This bracket closes the rear of a servo motor, carries the rear bearing and is the seat for the encoder. Datum: the frame's rear end face on the motor axis, z to the rear, y up, angles from x.
- Frame: 70 mm bore, body 77 mm square with fluted corners.
- Four M4 × 100 cap bolts at x −18.5, y 34.4 and quarter turns; heads 7 × 4 mm, below the rear face. Their threads begin at z −90 and need 8 mm engagement.
- Bearing 15 × 35 × 11, front face at z −9, 214 N radial. Its outer ring slides against a wave washer, 1.7 mm high as fitted. An O-ring, 35 × 1.5, at z −3 stops it creeping.
- Encoder base: seats at z 6 on a 19.9 mm spigot, 1.5 long; M2.5 screws at radius 23, at 25°, 155° and 270°. Lead clamp: M2.5 at x ±8.2, y 28.5.
- Cover: M3 at x 20.5, y 34.5 and quarter turns.
- Motor wires lie round the bearing, in front.
- 30,000 yearly.

A die casting in A380 gives the bearing hub, wire pocket and ribs in one shot. Bearing seat, frame spigot and encoder register are then turned in one chucking, so the encoder base sits true to the bearing.

The 35 mm seat is 12.7 mm deep: 11 for the bearing and 1.7 for the washer. The O-ring groove is 37.5 mm in diameter, which squeezes the 1.5 mm cord to 1.25. The spigot is 69.97 mm, 0.03 under the frame's bore.

Between hub and rim the plate is cored to a 3 mm web, to make room for the wires. Ribs under the encoder and clamp screws bring it back to the full 6 mm of thread.

The bolt heads sink 4.4 mm and so clear the rear face by 0.4. That gives 8.4 mm of thread engagement but leaves only 1.6 mm of metal under each head. I accept it because the frame's end lies directly under it.

The part in CadQuery (millimetres):

```python
"""Rear bracket."""

import math

import cadquery as cq

DRAFT, CORE_DRAFT, LEAD_IN = 1, 3, 0.5
WEB_T, RIB_W, POCKET_D = 3, 6.6, 64
BODY, FLAT, BARREL_D, FLUTE_R, EDGE_R = 77, 49, 76.8, 3.5, 2.5
BRACKET_AT = 110
ENCODER_AT = 116
BRACKET_T = ENCODER_AT - BRACKET_AT
FRAME_BORE = 70
SPIGOT_PLAY = 0.03
SPIGOT_H = 3
SPIGOT_D = FRAME_BORE - SPIGOT_PLAY
TIE_XY, TIE_SINK, NOTCH_W = (-18.5, 34.4), 4.4, 5.5
TIE_HOLE = 4.5
TIE_POCKET = 8.2
REAR_HUB_D, REGISTER_D = 42, 20
REAR_BEARING, REAR_BEARING_AT = (15, 35, 11, 21.4), 101  # 6202
REAR_SEAT_END = REAR_BEARING_AT + REAR_BEARING[2]
WAVE_H = 1.7
CORD_GROOVE = (37.5, 2)
CORD_AT = 107
HUB_FACE, HUB_FLOOR = REAR_BEARING_AT - BRACKET_AT, REAR_SEAT_END + WAVE_H - BRACKET_AT
POST_R = 23
POST_ANGLES = (25, 155, 270)
COVER_SCREW_XY = (20.5, 34.5)
CLAMP_XY = (8.2, 28.5)
TIE_PLACES, COVER_PLACES = ([(x, y), (-y, x), (-x, -y), (y, -x)] for x, y in (TIE_XY, COVER_SCREW_XY))
POST_PLACES = [(POST_R * math.cos(math.radians(a)), POST_R * math.sin(math.radians(a))) for a in POST_ANGLES]
CLAMP_PLACES = [(side * CLAMP_XY[0], CLAMP_XY[1]) for side in (-1, 1)]


def turned(*corners):
    """A solid of revolution from (diameter, z) corners; a third number rounds that corner."""
    points = [(c[0] / 2, c[1]) for c in corners]
    section = cq.Sketch().polygon(points + points[:1])
    for d, z, radius in (c for c in corners if len(c) == 3):
        corner = cq.selectors.NearestToPointSelector((d / 2, z, 0))
        section = section.reset().vertices(corner).fillet(radius)
    return cq.Workplane("XZ").placeSketch(section.reset()).revolve(360, (0, 0, 0), (0, 1, 0))


def body_outline():
    """The square section, fluted at the corners for the mounting bolts."""
    inner = cq.selectors.BoxSelector((-35, -35, -1), (35, 35, 1))
    return (
        cq.Sketch()
        .rect(BODY, FLAT)
        .rect(FLAT, BODY)
        .circle(BARREL_D / 2)
        .clean()
        .vertices(inner)
        .fillet(FLUTE_R)
        .reset()
        .vertices(">X or <X or >Y or <Y")
        .fillet(EDGE_R)
        .reset()
    )


def rib(angle, hub_d, z, height, width=RIB_W):
    """A rib from a bearing hub to the rim, which takes a tapped hole."""
    return (
        cq.Workplane(cq.Plane((0, 0, z), (1, 0, 0), (0, 0, -1)))
        .center((hub_d + POCKET_D) / 4, 0)
        .rect((POCKET_D - hub_d) / 2 + 4, width)
        .extrude(height, taper=CORE_DRAFT)
        .rotate((0, 0, 0), (0, 0, 1), angle)
    )


def tie_pocket():
    """A pocket for a tie bolt's head, open to the side."""
    top = cq.Workplane(cq.Plane((*TIE_XY, BRACKET_T + 1), (-1, 0, 0), (0, 0, -1)))
    head = top.circle(TIE_POCKET / 2).extrude(TIE_SINK + 1, taper=CORE_DRAFT)
    notch = top.center(0, TIE_POCKET / 2).rect(NOTCH_W, TIE_POCKET).extrude(TIE_SINK + 1, taper=CORE_DRAFT)
    return head.union(notch)


def bracket_undrilled(back=BRACKET_T):
    seat, web, c = REAR_BEARING[1], BRACKET_T - WEB_T, LEAD_IN
    bracket = (
        cq.Workplane("XY")
        .placeSketch(body_outline())
        .extrude(back, taper=DRAFT)
        .cut(cq.Workplane("XY").circle(POCKET_D / 2 + 1).extrude(back))
        .union(turned(
            (SPIGOT_D, back), (SPIGOT_D, c - SPIGOT_H), (SPIGOT_D - 2 * c, -SPIGOT_H),  # spigot
            (POCKET_D + 0.8, -SPIGOT_H), (POCKET_D, web, 1.5), (REAR_HUB_D, web, 1.5),  # room for the leads
            (REAR_HUB_D - 1.2, HUB_FACE, 1), (seat + 2 * c, HUB_FACE), (seat, HUB_FACE + c),  # bearing seat
            (seat, HUB_FLOOR), (REGISTER_D, HUB_FLOOR), (REGISTER_D, back)))
    )
    for a in POST_ANGLES:
        bracket = bracket.union(rib(a, REAR_HUB_D, web, web))
    bracket = bracket.union(rib(90, 2 * CLAMP_XY[1] - 2, web, web, 2 * CLAMP_XY[0] + RIB_W))  # under the lead clamp
    pocket = tie_pocket()
    for a in range(0, 360, 90):
        bracket = bracket.cut(pocket.rotate((0, 0, 0), (0, 0, 1), a))
    return bracket


cord_groove = (
    cq.Workplane("XY", origin=(0, 0, CORD_AT - BRACKET_AT - CORD_GROOVE[1] / 2))
    .circle(CORD_GROOVE[0] / 2)
    .extrude(CORD_GROOVE[1])
)

result = (
    bracket_undrilled()
    .copyWorkplane(cq.Workplane("XY", origin=(0, 0, BRACKET_T)))
    .pushPoints(TIE_PLACES)
    .hole(TIE_HOLE)
    .pushPoints(COVER_PLACES)
    .hole(3)  # M3
    .pushPoints(POST_PLACES + CLAMP_PLACES)
    .hole(2.5)  # M2.5
    .cut(cord_groove)
)
```
